Design the sleeve that is crimped onto the cable's conductor inside a 15 kV elbow. It carries 200 A continuously.

All lengths are from the face where it joins a copper head, a solid round 14.5 mm across. The joint must conduct over the full section and keep out water. The conductor is 1/0 AWG stranded aluminium, up to 9.4 mm across, and fitters push it in by hand before crimping.

The crimped lug then slides up a rubber bore of 15 mm, which it must not scrape. A live rubber screen covers the first 71 mm, and at least 15 mm of that has to grip the cable's insulation beyond the sleeve. We make 100,000 elbows a year, one sleeve in each.

Aluminium strands call for an aluminium sleeve, since copper would make them corrode when wet. Soft, conductive 1350 also crimps well.

It is joined to the copper by friction welding, as a solid slug: a bored one would have only a ring of metal to weld and could collapse. Afterwards the flash is turned off and the bore drilled.

The outside is 14.5 mm, flush with the head and 0.25 mm a side clear of the rubber. The bore is 10 mm, a stock drill size that takes 9.4 mm strands easily. The wall of 2.25 mm gives 87 mm², or 2.3 A/mm².

At 52 mm long it leaves 19 mm of the screen for the cable's insulation. The bore is 46 mm deep, and its 140° point leaves 4.2 mm of solid metal over the weld, which keeps the joint whole and watertight. Chamfers of 0.8 mm lead the strands in and ease the rim past the rubber.

CAD program (CadQuery, mm):

```python
"""Lug barrel."""

from math import radians, tan
import cadquery as cq

LUG_D = 14.5
BARREL_L, BARREL_BORE, BARREL_DEPTH, DRILL_POINT = 52, 10, 46, 140
CHAMFER = 0.8

floor = BARREL_L - BARREL_DEPTH
point = BARREL_BORE / 2 / tan(radians(DRILL_POINT / 2))

result = (
    cq.Workplane("XY")
    .polyline([
        (0, 0), (0, LUG_D / 2), (BARREL_L, LUG_D / 2), (BARREL_L, BARREL_BORE / 2),
        (floor, BARREL_BORE / 2), (floor - point, 0),
    ])
    .close()
    .revolve(360, (0, 0, 0), (1, 0, 0))
    .faces(">X").edges().chamfer(CHAMFER)
)
```
